- Hangs a spray atomizer below a drone's lower rotor, through the middle of that rotor's motor.
- Datum: the motor mount's underside; distances run downward.
- Mount: tapped M20 x 1 right through its 9 mm wall.
- The motor's spinning hollow shaft, 21 mm bore, starts at 7 mm. A bearing of 20 mm bore sits in the spinning bell from 81 to 85 mm.
- The atomizer's split body clamps on below 115 mm, on a diameter of 19.6 mm. An inner rib, 3.8 mm wide and 18.2 mm across, at 134 to 138 mm carries its weight.
- Atomizer: 0.4 kg, centre of mass at about 285 mm.
- A 10 mm hose and five thin wires run down inside.
- Blades pass at up to 67 Hz; sway must stay well above that.
- Spray and wash water; 100,000 a year.

Sway decides the material. A 20 x 16 mm steel tube, held at the mount and by the bearing at 83 mm, leaves the atomizer's mass 202 mm below its support. If the clamped body is as stiff as the tube, that gives about 250 N/mm and 125 Hz with 0.4 kg. Aluminium would come to about 75 Hz, too near the blades. So it is stainless 304, turned from tube whose 16 mm bore passes the hose and wires.

The stem is 19.98 mm across, to slide through the bearing. Above it, a 26 x 5 mm collar seats on the mount and ends short of the spinning shaft. Two small holes in the collar take a pin spanner, and a 9 mm stub stands above it, threaded M20 x 1 beyond a 2 mm relief.

At the lower end the tube steps to 19.6 mm. A 4 mm groove, 18 mm across, takes the body's rib. On a smooth grip only friction would keep the body from turning, so a straight knurl is rolled in above the groove, from 116 to 131 mm. Its 90 ridges stand 0.13 mm proud. That makes it 19.85 mm across, so that the 20 mm bearing still passes over it. The end is at 158 mm.

The model, in FreeCAD:

```python
"""Lance. z points up, and the mount's underside lies at z = -34."""

import FreeCAD as App
import Part
from FreeCAD import Vector
from math import radians, tan

BOTH = (1, -1)
ORIGIN, AXIS = Vector(0, 0, 0), Vector(0, 0, 1)


def slope(angle):
    return tan(radians(angle))


def oblong(x0, x1, y0, y1):
    return [(x0, y0), (x1, y0), (x1, y1), (x0, y1)]


def turned(profile):
    """A profile of (radius, z) corners, revolved about z."""
    points = [Vector(x, 0, z) for x, z in profile]
    return Part.Face(Part.makePolygon(points + points[:1])).revolve(ORIGIN, AXIS, 360)


def drilling(at, along, d, depth):
    """A hole that is drilled after forming."""
    r = d / 2
    at, along = Vector(*at), Vector(*along)
    tip = Part.makeCone(r, 0, r * slope(31), at + along * depth, along)
    return Part.makeCylinder(r, depth, at, along).fuse(tip)


MOUNT_FACE = 34
LANCE_D = 20
LANCE_BORE = 16
LANCE_TOP, LANCE_END, LANCE_COLLAR, LANCE_COLLAR_T, LANCE_RELIEF, LANCE_RELIEF_D = -25, -192, 26, 5, 2, 18.6
LANCE_STEM = LANCE_D - 0.02
LANCE_GRIP = 19.6
LANCE_STEP = -144
LANCE_KNURL, LANCE_RIDGES = (-165, -150), 90  # it keeps the body from turning, and the bearing passes over it
LANCE_GROOVE_Z, LANCE_GROOVE_W, LANCE_GROOVE_D = -172, 4, 18
LANCE_HOLES = [((s * LANCE_COLLAR / 2, 0, -MOUNT_FACE - LANCE_COLLAR_T / 2), (-s, 0, 0), 3, 2.2) for s in BOTH]  # for a pin spanner
LANCE_SHANK = [(LANCE_GRIP / 2 - 0.5, LANCE_END), (LANCE_GRIP / 2, LANCE_END + 0.5), (LANCE_GRIP / 2, LANCE_STEP - 2), (LANCE_STEM / 2, LANCE_STEP),
               (LANCE_STEM / 2, -MOUNT_FACE - LANCE_COLLAR_T)]


def knurl(start):
    """Square bars on edge around the grip, the first at the angle start."""
    bar = Part.makeBox(0.18, 0.18, LANCE_KNURL[1] - LANCE_KNURL[0], Vector(-0.09, -0.09, 0))
    bar.rotate(ORIGIN, AXIS, 45)
    bar.translate(Vector(LANCE_GRIP / 2, 0, LANCE_KNURL[0]))
    return [bar.rotated(ORIGIN, AXIS, start + i * 360 / LANCE_RIDGES) for i in range(LANCE_RIDGES)]


r, seat = LANCE_D / 2, -MOUNT_FACE
part = turned([(LANCE_BORE / 2, LANCE_TOP), (r - 0.7, LANCE_TOP), (r, LANCE_TOP - 0.7), (r, seat), (LANCE_COLLAR / 2, seat),
               (LANCE_COLLAR / 2, seat - LANCE_COLLAR_T), *LANCE_SHANK[::-1], (LANCE_BORE / 2, LANCE_END)])
for z, width, d in ((LANCE_GROOVE_Z, LANCE_GROOVE_W, LANCE_GROOVE_D), (seat, LANCE_RELIEF, LANCE_RELIEF_D)):
    part = part.cut(turned(oblong(d / 2, r + 1, z, z + width)))
part = part.removeSplitter()

# the knurl's ridges, and the hollows they are rolled up from
part = part.fuse(knurl(90 / LANCE_RIDGES)).removeSplitter()
part = part.cut(knurl(270 / LANCE_RIDGES))

for hole in LANCE_HOLES:
    part = part.cut(drilling(*hole))

result = part.removeSplitter()
Part.show(result)
```
